From centreline (x), panel front (y) and underside (z), this chassis carries a 20 kg rack chiller between front panel (back at y 3) and rear panel (y 557), in a 450 mm opening. M4 fixings hold the front panel at x ±208.5, z 14/72/92/108, the rear panel at x ±209, z 16/112, heat pumps through the left side at z 54, y 37/229/269/461, and on the floor a pump (147.5/200.5, 350/378), pillars (114/198, 329/455) and earth (150, 318); flush M3 screws hold supplies through the right side at y 100/260, z 23/48/85/110, and floor parts at (51.5, 40/280/520), (103.5, 110/270) and (132/188, 478/534). Two covers lie on it at z 129, with 2 mm hooks reaching x ±213 that drop in at y 14 and slide 10 mm forward; supplies need cool air from y 293 back, a handle may pull 400 N, and 600 are needed yearly.

One folded sheet can give the floor, both walls and every fixing face, so I laser cut and bend 2 mm 5052-H32 with a 2 mm inside radius. That needs no press tool at 600 a year.

The walls stand at x ±220, leaving 5 mm a side in the opening. Their tops fold inwards into 13 mm ledges that carry the covers. Gates 9 mm long, from y 11 to 20, let the hooks drop through; further forward the ledge holds them down.

Flanges folded from the walls back the front and rear panels. A handle's pull therefore goes through the panel into the tray. Holes for clinched M4 nuts are 5.4 mm. Those for the heat pumps and the panel's middle fixings are 5.2 mm, because bends lie between the holes that must meet.

The flush M3 screws get countersinks. Behind the supplies, 190 holes of 4 mm in the right wall admit air through about 2,400 mm².

CAD program (FreeCAD, mm):

```python
"""Tray."""

import math

import FreeCAD as App
import Part
from FreeCAD import Vector

LEFT, RIGHT = Vector(-1, 0, 0), Vector(1, 0, 0)
FRONT, BACK = Vector(0, -1, 0), Vector(0, 1, 0)
DOWN, UP = Vector(0, 0, -1), Vector(0, 0, 1)
BOTH = (-1, 1)
WIDE = 5.2  # for M4 where a bend lies between the holes that meet
CLINCH = {3: 4.2, 4: 5.4}  # holes for clinch nuts and standoffs
SUNK = 2.24  # head to thread, ISO 10642
SUNK_HOLE = {3: 4, 4: 5}  # opened to leave a land under the countersink
PANEL_T = 3
HANDLE_X, HANDLE_Z, HANDLE_PITCH = 208.5, 61, 94
T, BEND_R = 2, 2  # sheet and inside radius
SIDE, DEPTH, TOP = 220, 559, 131
REAR, LEDGE_Z, LEDGE_X = DEPTH - T, TOP - T, 207
COVER_X = 217
DIVIDER_X = 40
BAY_X = DIVIDER_X + T
HOOK = 6
GATE = (11, 20)
FLANGE, TAB_W, TAB_Z = 19.5, 16, 112
VENT_Y, VENT_Z, VENT_D, VENT_PITCH, VENT_GRID = 323, 65, 4, 6, (10, 19)
BASE_T = 8
STACK_Y = (133, 365)
STACK_Z = TOP / 2
MODULE_T = 4
SEAT_T = 0.5
FLAT_T = 8
HOT_Z = FLAT_T / 2 + MODULE_T - SEAT_T
MOUNT_Y = 96
TANK_X = 160
TANK_Y = 506
TANK_FOOT_PITCH = 56
PUMP_X = 174
PUMP_Y = 396
SUPPLY, SUPPLY_Y, SUPPLY_Z, SUPPLY_HOLES = (225, 124, 41), 180, (35.5, 97.5), (160, 25)
BRACKET_X = SIDE - 2 * T - SUPPLY[1]
BOARD_Y = 392
PILLAR_X = 156
PILLAR_GRID = (84, 126)


def pos(x=0, y=0, z=0):
    return App.Placement(Vector(x, y, z), App.Rotation())


def at(point, way=UP, x=None):
    """A place whose z axis points along way."""
    if x is None:
        turn = App.Rotation(UP, way)
    else:
        turn = App.Rotation(x, way.cross(x), way, "ZXY")
    return App.Placement(Vector(*point), turn)


def behind(places, z):
    """The same places on the far side of a thickness z, facing away."""
    away = App.Placement(Vector(0, 0, -z), App.Rotation(Vector(1, 0, 0), 180))
    return [p * away for p in places]


def pair(places, pitch):
    return [p * pos(s * pitch / 2, 0) for p in places for s in BOTH]


def four(places, x, y):
    return [p * pos(s * x / 2, t * y / 2) for p in places for s in BOTH for t in BOTH]


HANDLES = [at((s * HANDLE_X, 0, HANDLE_Z), FRONT, UP) for s in BOTH]
HANDLE_SCREWS = pair(HANDLES, HANDLE_PITCH)
PANEL_STUDS = [at((s * HANDLE_X, 0, z), BACK) for s in BOTH for z in (72, 92)]  # flush under the paint
SUPPLY_SCREWS = four([at((SIDE, SUPPLY_Y, z), RIGHT, BACK) for z in SUPPLY_Z], *SUPPLY_HOLES)
TAB_X = (TAB_W / 2 - COVER_X, BAY_X + 10, 111, COVER_X - TAB_W / 2)
COVER_SCREWS = [at((x, DEPTH, TAB_Z), BACK) for x in TAB_X]
REAR_SCREWS = [at((x, DEPTH, z), BACK) for x, z in ((TAB_X[0], 16), (TAB_X[3], 16), (TAB_X[1], 42))]
SINK_LEFT = pair([at((-SIDE, y, STACK_Z - HOT_Z - BASE_T / 2), LEFT, BACK) for y in STACK_Y], 2 * MOUNT_Y)
FLANGE_SCREWS = [at((x + 11.5, y, 0), DOWN) for x, ys in ((DIVIDER_X, (40, 280, 520)), (BRACKET_X, (110, 270))) for y in ys]
TANK_FEET = four([pos()], TANK_FOOT_PITCH, TANK_FOOT_PITCH)
TANK_SCREWS = behind([pos(TANK_X, TANK_Y) * p for p in TANK_FEET], 0)
FLOOR_SCREWS = FLANGE_SCREWS + TANK_SCREWS
FLOOR_EARTH = pos(150, 318)
PUMP_FEET = four([pos(0, -32)], 53, 28)
PUMP_STUDS = [pos(PUMP_X, PUMP_Y) * p for p in PUMP_FEET]
PILLARS = four([pos(PILLAR_X, BOARD_Y)], *PILLAR_GRID)


def put(shape, places):
    return [shape.transformed(p.toMatrix()) for p in places]


def rod(d, z0, z1, places):
    return put(Part.makeCylinder(d / 2, z1 - z0, Vector(0, 0, z0)), places)


def slab(size, z0, z1, places):
    x, y = size
    return put(Part.makeBox(x, y, z1 - z0, Vector(-x / 2, -y / 2, z0)), places)


def block(xs, ys, zs):
    return Part.makeBox(abs(xs[1] - xs[0]), abs(ys[1] - ys[0]), abs(zs[1] - zs[0]), Vector(min(xs), min(ys), min(zs)))


def pierce(places, d):
    return rod(d, -PANEL_T - T, T, places)


def flange(sheet, corner, inward, way, width, leg, relief=0):
    """Folds a flange at a sheet's edge; corner is the middle of the fold's outside."""
    plane = at(corner, inward.cross(way), inward)
    outside = BEND_R + T
    cuts = slab((2 * outside, 2 * T), -width / 2, width / 2, [plane])
    if relief:
        ends = [plane * pos(0, 0, s * (width + relief) / 2) for s in BOTH]
        cuts += slab((2 * outside + T, 2 * T), -relief / 2, relief / 2, ends)

    z = -width / 2
    inner_mid = outside - BEND_R * math.sqrt(0.5)
    outer_mid = outside - outside * math.sqrt(0.5)
    a, b, c, d = Vector(0, outside, z), Vector(0, leg, z), Vector(T, leg, z), Vector(T, outside, z)
    e, f = Vector(outside, T, z), Vector(outside, 0, z)
    section = Part.Wire([
        Part.LineSegment(a, b).toShape(),
        Part.LineSegment(b, c).toShape(),
        Part.LineSegment(c, d).toShape(),
        Part.Arc(d, Vector(inner_mid, inner_mid, z), e).toShape(),
        Part.LineSegment(e, f).toShape(),
        Part.Arc(f, Vector(outer_mid, outer_mid, z), a).toShape(),
    ])
    fold = Part.Face(section).extrude(Vector(0, 0, width))
    return sheet.cut(cuts).fuse(fold.transformed(plane.toMatrix()))


countersunk = True

middle, length = (PANEL_T + REAR) / 2, REAR - PANEL_T
tray = block((-SIDE, SIDE), (PANEL_T, REAR), (0, T))
for s in BOTH:
    inward = Vector(-s, 0, 0)
    tray = flange(tray, (s * SIDE, middle, 0), inward, UP, length, LEDGE_Z)
    tray = flange(tray, (s * SIDE, middle, LEDGE_Z), DOWN, inward, length, SIDE - LEDGE_X)
    tray = flange(tray, (s * SIDE, PANEL_T, HANDLE_Z + 1), BACK, inward, 111, 17.5, relief=T)
    for z in (16.5, TAB_Z):
        tray = flange(tray, (s * SIDE, REAR, z), FRONT, inward, 20, FLANGE, relief=T)
    tray = tray.cut(block((s * LEDGE_X, s * (LEDGE_X + HOOK + 1)), GATE, (LEDGE_Z - T, LEDGE_Z)))
tray = tray.cut(slab((9, 10), 0, 5, four([pos(0, middle)], 2 * SIDE, length)))  # corner reliefs
tray = tray.removeSplitter()

holes = pierce(HANDLE_SCREWS + COVER_SCREWS[::3] + REAR_SCREWS[:2], CLINCH[4])
holes += pierce([*PUMP_STUDS, *PILLARS, FLOOR_EARTH], 4)
holes += pierce(SINK_LEFT + behind(PANEL_STUDS, 0), WIDE)
holes += pierce(SUPPLY_SCREWS + FLOOR_SCREWS, SUNK_HOLE[3])
tray = tray.cut(holes)
if countersunk:
    sunk_r = 3 * SUNK / 2
    cone = Part.makeCone(0, sunk_r, sunk_r, Vector(0, 0, -sunk_r))  # 90 degrees
    tray = tray.cut(put(cone, SUPPLY_SCREWS + FLOOR_SCREWS))

columns, rows = VENT_GRID
vents = [
    at((SIDE, VENT_Y + (i - (columns - 1) / 2) * VENT_PITCH, VENT_Z + (j - (rows - 1) / 2) * VENT_PITCH), RIGHT)
    for i in range(columns)
    for j in range(rows)
]
tray = tray.cut(pierce(vents, VENT_D))

result = tray
Part.show(result)
```
